This contact grips one blade of a 16 A plug and joins it to a copper wire that runs along an outlet strip. Datum: the wire's axis; "ahead" is towards the plug. Sizes in mm.

- Wire: 2.5 thick, tinned, straight. It must carry several contacts in a row and be soldered to each.
- Blade: 6 wide along the plug's face, 2 thick in the wire's direction, centred within 0.5 of the wire.
- Pocket, from 1.25 to 21.75 ahead: 6 long in the wire's direction; across it, 3.85 to one side and 5.65 to the other.
- Behind the pocket the duct is 5.7 wide and reaches 7.25 behind the datum. Ribs 1.5 thick support the wire from behind, centred 4 to one side of the blade's middle and 5 to the other.
- Three contacts together must hold a plug with 15 to 60 N, so 5 to 20 N each.
- The solder must not carry the spring force.
- 180,000 a year.

It has to be a spring and a conductor at once, so it is stamped from 0.8 mm phosphor bronze in a progressive die and tinned.

Two leaves, 5.5 wide, lean together to a throat of 1.06 mm. A 2 mm blade spreads each by 0.47, which is estimated to give 13 N a leaf. With friction of 0.3 the grip is 2 × 13 × 0.3 = 8 N, inside the range but still to be tested. The tips flare by 25 degrees from the blade's line to lead it in.

A spine 4.5 high joins the leaves on one side, inside the pocket. It ties them against the spreading force, so the solder carries current and not spring load.

Each leaf has a tail with a 2.7 mm eye, through which the wire is threaded. Across the outside the tails measure 5.8, which the pocket holds square and which fits between the supporting ribs, 0.35 clear of the nearer one.

The model, in OpenSCAD:

```openscad
// C19 contact. A spine ties the two leaves and carries their spring force; the trunk is threaded through an eye in each tail.

$fn = 96;
eps = 0.01;

FLARE = 35;
TIP = 1.9;
CLIP_T = 0.8;
CLIP_R = 1.6;
CLIP_W = 5.5;
CLIP_EYE = 2.7;
CLIP_NECK = 8.8;
CLIP_LEAN = 10;
CLIP_LEAF = 8.7;
SPINE_X = 5.45;
SPINE_W = 1;
SPINE_FROM = 3.75;
SPINE_TO = 8.25;

radius = CLIP_R + CLIP_T / 2;
side = SPINE_W / 2 + radius;
spine = SPINE_X - CLIP_T / 2;

function arc(centre, r, from, to, steps = 12) =
    [for (i = [0:steps]) let (a = from + (to - from) * i / steps) centre + r * [cos(a), sin(a)]];

function reverse(points) = [for (i = [len(points) - 1:-1:0]) points[i]];

// A leaf's line, offset outward from its middle: its tail, its root, the straight that leans to the throat, and the flare that takes the plug's blade of 2.
function leaf(offset) =
    let (
        flare = FLARE - CLIP_LEAN,
        root_centre = [side - radius, CLIP_NECK],
        throat_centre = root_centre
            + 2 * radius * [cos(CLIP_LEAN), sin(CLIP_LEAN)]
            + CLIP_LEAF * [-sin(CLIP_LEAN), cos(CLIP_LEAN)],
        throat = throat_centre + (radius - offset) * [-cos(flare), sin(flare)]
    )
    concat(
        [[side + offset, -CLIP_W / 2]],
        arc(root_centre, radius + offset, 0, CLIP_LEAN),
        arc(throat_centre, radius - offset, 180 + CLIP_LEAN, 180 - flare),
        [throat + TIP * [sin(flare), cos(flare)]]
    );

// The outline of a block with two rounded corners, offset from the middle line of the spine.
module slab(offset, start = 0) {
    hull() {
        translate([start, -(side + offset)])
            square([spine - radius - start, 2 * (side + offset)]);
        for (y = [-1, 1])
            translate([spine - radius, y * (side - radius)])
                circle(r = radius + offset);
    }
}

module leaves() {
    outer = leaf(CLIP_T / 2);
    inner = leaf(-CLIP_T / 2);
    rotate([90, 0, 90])
        linear_extrude(height = CLIP_W, center = true)
            for (m = [0, 1])
                mirror([m, 0])
                    polygon(concat(outer, reverse(inner)));
}

module bridge() {
    translate([0, 0, SPINE_FROM])
        linear_extrude(height = SPINE_TO - SPINE_FROM)
            difference() {
                slab(CLIP_T / 2);
                slab(-CLIP_T / 2, start = -eps);
            }
}

module eye() {
    rotate([90, 0, 0])
        cylinder(d = CLIP_EYE, h = 4 * side, center = true);
}

difference() {
    union() {
        leaves();
        bridge();
    }
    eye();
}
```
